Inside the flared foot of a drone's landing leg, something must carry the skid's tipping moment up into the leg. The skid is an 18 mm tube that crosses the leg's axis at right angles; take the crossing as datum. The leg is a 24 mm tube with a 1 mm wall that starts 70 mm up. A 3 mm cross pin, 24 mm long and parallel to the skid, passes through the leg at 84 mm and sets the skid's heading. Below the leg, a plastic cover only 22 to 24 mm thick closes round the part. In a hard landing, 162 N acts near one end of the skid, 175 mm from the leg. The parts are bonded together and used outdoors, and 300 are made a year.

The moment to carry is 162 N × 0.175 m = 28 N m. An aluminium 6061-T6 tube of 18 mm outside and 14 mm bore has a section modulus of 363 mm³, so it sees 78 MPa, less than a third of yield. At 18 mm it also leaves the cover 2 mm or more of wall on each side.

It is turned, then cross-milled and drilled. The lower end has an 18.1 mm saddle that straddles the skid and gives the glue a curved seat. Glue can't hold 78 MPa, so the cover must share the moment there.

At 70 mm the outside widens through a short cone to 21.8 mm, which leaves 0.1 mm all round for glue inside the leg. This spigot is 28 mm long, with a tapered lead at its tip. The pin's hole is reamed to 2.98 mm in line with the saddle, so the pin sits tight and the skid can't turn on the leg.

The model, in CadQuery:

```python
"""Foot tube. Takes the skid's moment up into the leg. Its end straddles the skid, in line with the cross pin that sets the skid's heading."""

import cadquery as cq

SKID_D = 18
LEG_D = 24
LEG_WALL = 1
TEE_H = 70
FOOT_D, FOOT_BORE, FOOT_END, FOOT_SPIGOT, FOOT_PIN = 18, 14, 4, 28, 14  # the tube inside the plastic cover, the tee
SPIGOT_LEAD = 0.8
DOWEL_TIGHT = 2.98

SPIGOT_R = LEG_D / 2 - LEG_WALL - 0.1
FOOT_TUBE = [(FOOT_BORE / 2, FOOT_END), (FOOT_D / 2, FOOT_END), (FOOT_D / 2, TEE_H), (SPIGOT_R, TEE_H + 1.9), (SPIGOT_R, TEE_H + FOOT_SPIGOT - SPIGOT_LEAD),
             (SPIGOT_R - SPIGOT_LEAD, TEE_H + FOOT_SPIGOT), (FOOT_BORE / 2, TEE_H + FOOT_SPIGOT)]

skid = cq.Workplane("XZ").circle(SKID_D / 2 + 0.05).extrude(LEG_D, both=True)
foot_pin = cq.Workplane("XZ").center(0, TEE_H + FOOT_PIN).circle(DOWEL_TIGHT / 2).extrude(LEG_D, both=True)

foot = (
    cq.Workplane("XZ")
    .polyline(FOOT_TUBE)
    .close()
    .revolve(360, (0, 0, 0), (0, 1, 0))
    .cut(skid)
    .cut(foot_pin)
)

result = foot
```
